A telescopic leg slides inside a welded steel sleeve with a 62 mm square bore. The inner tube is 50 mm square with a 6 mm wall and has a 12 mm reamed hole in each face near its top. Design the slider that sits in each hole and guides the tube, over shims of 0 to 2 mm that even out the sleeve's tolerance. A weld bead runs along the middle of one inner face of the sleeve. With the leg fully out, one slider is pressed by 4.6 kN while the leg is cranked slowly. No regular greasing can be expected; 160 are needed each year.

There are 6 mm between tube and sleeve on each side. A pad 4.6 mm thick on a 1 mm shim leaves 0.4 mm of play, and other shims correct a sleeve that is wide or tight.

Acetal slides dry on steel and turns easily from rod. The pad is 38 mm in diameter. Less its edge chamfer and groove, it bears on about 730 mm², so 4.6 kN gives 6.3 MPa, a modest pressure for slow movement.

A groove 8 mm wide and 1.5 mm deep runs across the face and clears the weld bead. All the pads have it, so there is only one kind, and any of them can go on the seam's side.

The stud is 12.1 mm in diameter and 5 mm long, with a small lead. It presses into the reamed hole and ends within the 6 mm wall. The sleeve then keeps it from coming out.

The part in CadQuery (millimetres):

```python
"""Leg pad."""

import cadquery as cq

WEAR_D = 38
WEAR_STUD = 12
LEG_PAD_T = 4.6
SEAM_GROOVE = (8, 1.5)

STUD_R, STUD_L = WEAR_STUD / 2 + 0.05, 5
STUD_PROFILE = [(STUD_R - 0.5, -STUD_L), (STUD_R, 0.5 - STUD_L), (STUD_R, 0)]


def make_wear_pad(d, t):
    """Its stud is pressed into a reamed hole, and what it bears on keeps it there"""
    return (
        cq.Workplane("XZ")
        .polyline([(0, -STUD_L), *STUD_PROFILE, (d / 2, 0), (d / 2, t - 1), (d / 2 - 1, t), (0, t)])
        .close()
        .revolve(360, (0, 0), (0, 1))
    )


def make_leg_pad():
    """Lies on shims of 0 to 2 that suit it to the sleeve's bore; the groove clears the sleeve's weld bead"""
    width, depth = SEAM_GROOVE
    groove = (
        cq.Workplane("XY", origin=(0, 0, LEG_PAD_T - depth))
        .rect(width, WEAR_D + 2)
        .extrude(depth + 1)
    )
    return make_wear_pad(WEAR_D, LEG_PAD_T).cut(groove)


result = make_leg_pad()
```
